A toy robot's larger eye swings from side to side behind a goggle ring, at least 20° each way, driven by a link that moves 3 mm each way, less up to 0.35 mm of play at its crank. Taking the centre of the eye as datum, the ring's 28.1 mm opening lies 9.5 mm in front; bearings of 5.2 mm bore sit on the upright axis from z = 17.1 to 19.3 and from -18.7 to -17.1, and the link, between z = -23.7 and -21.5, has a 3.5 mm hole 8 mm behind the axis. In a fall on the face the 221 g toy lands on this eye first, and the eye must also take a push of 70 N from the front; 100,000 are made a year.

With the link's hole 8 mm behind the axis, 3 mm of travel gives arcsin(3/8) = 22° before play. Play takes 0.35 mm at the crank, in its slot and its bearing. A 3.2 mm pin and 0.2 mm round the spindle would take 0.35 mm more, which can leave arcsin(2.3/8) = 17°, a miss of 3°. So the arm is 6.7 mm long and its pin 3.3 mm thick, with 0.1 mm of play in the link and 0.15 mm round the spindle. That leaves arcsin(2.4/6.7) = 21°; the swing is still to be tested. The link drives both eyes, so its designer is asked to bring its holes in from 8 to 6.7 mm behind their axes, and the smaller eye's designer to give that eye the same arm.

Without play the eye swings arcsin(3/6.7) = 26.6°. There a full rim would run 0.3 mm into the crank's shaft, which is 5.6 mm in radius and stands 15.8 mm toward the middle of the face and 12.5 mm behind the eye's centre. So the rim is cut back 1 mm on that side, which leaves a gap of 0.5 mm, more than the 0.3 mm of play in the two bearings. But if the toy is tipped or the eye is pushed, all 0.6 mm of play can add to the swing, up to arcsin(3.6/6.7) = 32.5°. There the rim would be 0.9 mm into the shaft, so it touches the shaft first and can rub on it; the link does not drive it that far. Turned the other way, the rim stands 16.5 × cos 26.6° = 14.8 mm off the middle, and 14.3 mm at the cut, still hidden by the ring. With all the play added, the cut edge can come in to 13.4 mm and show as a slit of 0.7 mm, still too little for a finger. The arm hangs below the lower bearing, where the link runs.

A ball of 16.5 mm radius follows the ring's edge with 0.45 mm of gap, too little for a finger. Only the front shows, so it is a hollow half ball with 2 mm walls, injection moulded in white ABS; the pupil is printed.

The fall settles the poles. They are 4 mm thick, with 7.6 mm hubs and 6.2 mm spindles. Under the 70 N push each takes 35 N at most 1.35 mm from the hub: 47 N·mm over 23.4 mm³, or 2 MPa in the spindle. A fall is harder. From 0.85 m the toy brings 0.221 × 9.81 × 0.85 = 1.8 J; if it stops within 3 mm, that is about 600 N on average but, as the force climbs from nothing, some 1200 N at its peak, or 810 N·mm in each spindle. Spindles of 4.8 mm, to suit bearings of 5.2 mm bore, would see 75 MPa, where ABS bears about 40 MPa. At 6.2 mm it is 810 N·mm over 23.4 mm³, or 35 MPa. So the push is met and, by this sum, the fall too; drop tests on moulded samples must still settle it. The designer of the bearings is asked to open them from 5.2 to 6.5 mm bore, with walls of at least 1.2 mm round them. The hubs stop 0.25 mm short of the bearings, which leaves free running without letting the eye drop far.

The part in FreeCAD (millimetres):

```python
"""Right eye."""

import math

import FreeCAD as App
import Part
from FreeCAD import Vector

FRONT = -1
RIB_DRAFT = 0.6
RIGHT_EYE = (-15.8, 16.5, 15.2, 20.2)
EYE_WALL = 2
EYE_ARM = 6.7
SPINDLE_D = 6.2  # takes a fall on the face
HUB_D = 7.6
LINK_PIN_D = 3.3
CRANK_NOTCH = (1, 8)  # depth and half height of the cut in the rim that clears the crank's shaft
SHELF_Z = -17.1
PIVOT_SHELF_T = 2.2
ARM_Z, LINK_Z = (-21.2, -19.1), (-23.7, -21.5)
ARM_PLANE = App.Placement(
    Vector(0, EYE_ARM, ARM_Z[0]), App.Rotation(Vector(1, 0, 0), -RIB_DRAFT)
)  # an eye's arm slopes by its draft


def oblong(x0, x1, z0, z1, y):
    return Part.makePolygon(
        [Vector(x0, y, z0), Vector(x1, y, z0), Vector(x1, y, z1), Vector(x0, y, z1), Vector(x0, y, z0)]
    )


def block(x0, x1, z0, z1, y0, y1, taper=RIB_DRAFT):
    """A rib or pocket that has these sizes at y0, and narrows toward y1."""
    inset = abs(y1 - y0) * math.tan(math.radians(taper))
    start = oblong(x0, x1, z0, z1, y0)
    end = oblong(x0 + inset, x1 - inset, z0 + inset, z1 - inset, y1)
    return Part.makeLoft([start, end], True, True)


def peg(start, d, length):
    """A round post that is d across."""
    return Part.makeCylinder(d / 2, length, Vector(*start))


def half_space(side):
    return Part.makeBox(400, 200, 400, Vector(-200, side * 100 - 100, -200))


def sphere(radius):
    return Part.makeSphere(radius).rotated(Vector(0, 0, 0), Vector(0, 0, 1), 90)


def eye(ball):
    """A hollow half ball about its centre, looking along -y, and thick at its poles. The pupil is a print."""
    pole, root, tip = ball - 2 * EYE_WALL, SPINDLE_D / 2 + 0.6, LINK_PIN_D / 2 + 0.9
    room = sphere(ball - EYE_WALL).common(block(-ball, ball, -pole, pole, 4, -ball, taper=1))

    part = sphere(ball).common(half_space(FRONT))
    part = part.cut(block(ball / 2, ball + 1, -CRANK_NOTCH[1], CRANK_NOTCH[1], 1, -CRANK_NOTCH[0]))
    part = part.multiFuse([
        peg((0, 0, ball), SPINDLE_D, PIVOT_SHELF_T + 1),
        peg((0, 0, pole - 1), HUB_D, ball + 1.35 - pole),
        peg((0, 0, ARM_Z[0] + 1), SPINDLE_D, SHELF_Z - ARM_Z[0]),
        peg((0, 0, SHELF_Z + 0.25), HUB_D, 1 - pole - SHELF_Z),
    ]).removeSplitter()
    part = part.cut(room)

    outline = Part.Wire([
        Part.Arc(Vector(-root, -EYE_ARM, 0), Vector(0, -EYE_ARM - root, 0), Vector(root, -EYE_ARM, 0)).toShape(),
        Part.LineSegment(Vector(root, -EYE_ARM, 0), Vector(tip, 0, 0)).toShape(),
        Part.Arc(Vector(tip, 0, 0), Vector(0, tip, 0), Vector(-tip, 0, 0)).toShape(),
        Part.LineSegment(Vector(-tip, 0, 0), Vector(-root, -EYE_ARM, 0)).toShape(),
    ])
    arm = Part.Face(outline).extrude(Vector(0, 0, ARM_Z[1] - ARM_Z[0]))
    arm = arm.transformed(ARM_PLANE.toMatrix())
    pin = peg((0, EYE_ARM, LINK_Z[0]), LINK_PIN_D, 3)
    part = part.multiFuse([arm, pin]).removeSplitter()

    pin_end = [e for e in part.Edges if abs(e.CenterOfMass.z - LINK_Z[0]) < 0.01]
    return part.makeChamfer(0.3, pin_end)


def make_right_eye():
    return eye(RIGHT_EYE[1])


result = make_right_eye()
Part.show(result)
```
